The output shaft takes torque from the last pinion of a servo and turns the control arm outside, in the rain. Datum: lower end z = 0, on the axis.

- Lower bearing, 13 mm outside and 4 wide, from z = 0. It stands on a fixed post, so its outer ring turns with the shaft.
- Upper bearing, 6 mm bore, z = 9.25 to 12.75. The top case lifts off with it. A seal ring rubs on the shaft just above.
- Pinion: 13 teeth, module 0.5, shift +0.4, 11.5 mm away, z = 1.7 to 6.45. Reduction about 2.5.
- Above that pinion turns a 15 mm wheel on the same axis.
- Sensor: D-shaped blade, slit so that it springs, 3 mm wide and 2.06 thick, z = 4.2 to 6.5; one position only, no play.
- Case wall 3.1 mm behind the axis, bored away to a radius of 6.8 mm round it, from z = 6.5 to 9.55, ends the travel at ±90°.
- Arm: 25-tooth spline, 5.9 mm, M3 screw, from z = 13.9.
- Loads: 3.5 N m, with 175 N sideways at the tip.
- 1,500 a year.

Gear, stop and spline are one piece, so no joint has to carry the torque. Rain asks for stainless and the teeth for hardness, hence 420, turned, milled, hobbed, hardened, and ground on both bearing seats.

The gear has 33 teeth and is 17.1 mm across. The lower bearing is pressed inside it, which leaves a 0.9 mm rim under the teeth, backed by the bearing's ring. The upper journal is 5.99 mm, a slip fit, so the case comes off.

The spline's grooves run out in a 5.2 mm neck. Round the M3 thread this is the weakest section: 3,500 N mm / 24.6 mm³ = 143 MPa in shear. The pull at the tip adds 175 N x 4.7 mm / 12.3 mm³ = 67 MPa in bending. Both are low for hardened 420.

The stop lug is 6.2 mm wide, so its flanks meet the wall after exactly a quarter turn. The collar beside it is 7.5 mm across and clears the neighbouring wheel by 0.26 mm. The sensor's slot is 2.0 mm wide, which grips the blade, and lies off centre, so the blade enters one way.

The part in CadQuery (millimetres):

```python
"""Output shaft. Spline, bearing seats, stop and output gear in one piece."""

import math
import cadquery as cq

TIP_Z = 43.3
SPLINE_TEETH, SPLINE_D, SPLINE_ROOT_D = 25, 5.9, 5.3  # 25T servo spline, with 90 degree grooves
NECK_Z, NECK_W, NECK_D = 38.6, 0.5, 5.2  # its grooves run out in a neck inside the boss
SPLINE_CHAMFER, ARM_SINK_D = 0.5, 3.5  # and the mouth for its M3 arm screw
M3, M3_PITCH = 3, 0.5
ARM_THREAD_L = 7
STAGES = ((0.3, 9, 49), (0.3, 15, 48), (0.4, 11, 36), (0.5, 13, 33))
BACKLASHES = (0.05, 0.02, 0.04, 0.04)  # each comes off the stage's wheel; the flanks stay as hardened
PRESSURE_ANGLE, ROOT_ROUND = 20, 0.3
WHEEL_SHIFTS = (-0.4, -0.4, -0.275, -0.4)
WHEELS = [dict(module=module, teeth=teeth, shift=shift) for (module, _, teeth), shift in zip(STAGES, WHEEL_SHIFTS)]
PRESS = 0.01
RING_SLIP = 0.01
PLAY = 0.03
STACK_PLAY = 0.1
LEAD_IN = 0.3
GEAR_Z, GEAR_T, SKIRT_Z, SKIRT_D = 26.9, 4.4, 25.1, 14.6  # the output gear; its skirt takes the lower bearing
GEAR_ROOM_R = 8.8
EDGE = 0.2
UPPER_BEARING, LOWER_BEARING = (6, 13, 3.5), (5, 13, 4)  # 686 and 695ZZ, 440 and 430 N static: bore, outside, width
UPPER_BEARING_Z, RING_WALL = 34.35, 0.75  # and the wall of their inner rings
RELIEF_D = 11.5
LOWER_RELIEF = 0.4
STOP_W, STOP_R, STOP_Z, STOP_FILLET = 6.2, 7.75, 34.05, 2.1  # the stop, a lug on the output gear; the roots of five teeth run up its end
KEY_SLOT, KEY_DEPTH = (5.2, 2), 2.3  # off centre, so that the sensor's D-shaped blade enters one way only
BLADE_SPRING = 0.06
SENSOR_SHAFT_D = 3


def polar(radius, angle, x=0):
    return x + radius * math.cos(math.radians(angle)), radius * math.sin(math.radians(angle))


def levels(base):
    """Level workplanes by their height in the servo, for a piece whose origin lies at the height base."""
    return lambda z: cq.Workplane("XY", origin=(0, 0, z - base))


LOWER_SEAT_D = LOWER_BEARING[1] - PRESS
UPPER_JOURNAL_D = UPPER_BEARING[0] - RING_SLIP
COLLAR_D, COLLAR_Z = UPPER_BEARING[0] + 2 * RING_WALL, UPPER_BEARING_Z - STACK_PLAY
KEY_Z = SKIRT_Z + LOWER_BEARING[2] + LOWER_RELIEF
KEY_X = (KEY_SLOT[1] + BLADE_SPRING - SENSOR_SHAFT_D) / 2


def lug(plane, height):
    """The output shaft's collar with the stop lug, whose end is turned."""
    length = STOP_R + EDGE
    arm = plane.center(length / 2, 0).rect(length, STOP_W).extrude(height)
    return plane.circle(COLLAR_D / 2).extrude(height).union(arm).edges("|Z").edges("<X").fillet(STOP_FILLET)


def tip_diameter(module, teeth, shift):
    return module * (teeth + 2 + 2 * shift)


def gear(height, module, teeth, shift, thin, tip_d):
    """Involute teeth with rounded roots, the first one on +x."""
    alpha, pitch_r = math.radians(PRESSURE_ANGLE), module * teeth / 2
    base_r, tip_r = pitch_r * math.cos(alpha), tip_d / 2
    root_r = pitch_r - module * (1.25 - shift)
    thickness = module * (math.pi / 2 + 2 * shift * math.tan(alpha)) - thin

    def flank(r, wider=0):
        roll = math.acos(min(base_r / r, 1))
        half = thickness / (2 * pitch_r) + math.tan(alpha) - alpha - math.tan(roll) + roll + wider / r
        return polar(r, math.degrees(half))

    foot_r = max(base_r, root_r + ROOT_ROUND * module * 1.3)
    tooth = (
        cq.Workplane("XY")
        .moveTo(tip_r, 0)
        .lineTo(*flank(tip_r))
        .threePointArc(flank(0.55 * foot_r + 0.45 * tip_r), flank(foot_r))
        .tangentArcPoint(flank(root_r - 0.01 * module, ROOT_ROUND * module), relative=False)
        .lineTo(*flank(0.9 * root_r))
        .lineTo(0.8 * root_r, 0)
        .mirrorX()
        .extrude(height)
        .val()
    )
    ring = cq.Workplane("XY").polarArray(0, 0, 360, teeth).eachpoint(lambda loc: tooth.moved(loc))
    return cq.Workplane("XY").circle(root_r).extrude(height).union(ring)


def turned(*points):
    """A solid of revolution from its half section, as (diameter, z)."""
    return cq.Workplane("XZ").polyline([(d / 2, z) for d, z in points]).close().revolve(360, (0, 0, 0), (0, 1, 0))


def shaft_profile():
    """The output shaft as turned, from the spline's tip down to the skirt, as (diameter, height in the servo)."""
    gear_d, gear_top = tip_diameter(**WHEELS[3]), GEAR_Z + GEAR_T
    return [(SPLINE_D - 2 * SPLINE_CHAMFER, TIP_Z), (SPLINE_D, TIP_Z - SPLINE_CHAMFER), (SPLINE_D, NECK_Z),
            (UPPER_JOURNAL_D, NECK_Z - UPPER_JOURNAL_D + SPLINE_D), (UPPER_JOURNAL_D, COLLAR_Z), (COLLAR_D, COLLAR_Z), (COLLAR_D, STOP_Z),
            (2 * STOP_R, STOP_Z), (2 * STOP_R, gear_top), (gear_d - 2 * EDGE, gear_top), (gear_d, gear_top - EDGE), (gear_d, GEAR_Z + EDGE),
            (gear_d - 2 * EDGE, GEAR_Z), (SKIRT_D, GEAR_Z), (SKIRT_D, SKIRT_Z)]


at = levels(SKIRT_Z)
shaft = gear(TIP_Z - SKIRT_Z, **WHEELS[3], thin=BACKLASHES[3], tip_d=tip_diameter(**WHEELS[3]) + PRESS)
shaft = shaft.intersect(turned((0, 0), *[(d, z - SKIRT_Z) for d, z in shaft_profile()[::-1]], (0, TIP_Z - SKIRT_Z)))

# Stop lug
gear_top, stop_h = at(GEAR_Z + GEAR_T), STOP_Z - GEAR_Z - GEAR_T
shaft = shaft.cut(gear_top.circle(GEAR_ROOM_R).extrude(stop_h).cut(lug(at(GEAR_Z + GEAR_T), stop_h)))

# Spline
shaft = shaft.cut(at(NECK_Z).circle(SPLINE_D).circle(NECK_D / 2).extrude(NECK_W))
shaft = shaft.cut(
    at(TIP_Z)
    .polarArray(SPLINE_D / 2, 180, 360, SPLINE_TEETH)
    .polygon(4, SPLINE_D - SPLINE_ROOT_D)
    .extrude(NECK_Z + NECK_W - TIP_Z)
)

# Thread for the arm screw
shaft = shaft.faces(">Z").workplane().cskHole(M3, ARM_SINK_D, 90, ARM_THREAD_L)
shaft = shaft.cut(at(TIP_Z).circle((M3 - M3_PITCH) / 2).extrude(-ARM_THREAD_L - 2 * M3_PITCH))

# Seat of the lower bearing and slot for the sensor
key_z = KEY_Z - SKIRT_Z
shaft = shaft.cut(turned(
    (0, 0), (LOWER_SEAT_D + 2 * LEAD_IN, 0), (LOWER_SEAT_D, LEAD_IN), (LOWER_SEAT_D, LOWER_BEARING[2]),
    (RELIEF_D, LOWER_BEARING[2]), (RELIEF_D, key_z), (0, key_z),
))
shaft = shaft.cut(at(KEY_Z).center(KEY_X, 0).slot2D(*KEY_SLOT, 90).extrude(KEY_DEPTH))
shaft = shaft.edges(cq.selectors.BoxSelector(
    (-KEY_SLOT[0], -KEY_SLOT[0], key_z - PLAY), (KEY_SLOT[0], KEY_SLOT[0], key_z + PLAY), boundingbox=True
)).chamfer(LEAD_IN)

result = shaft
```
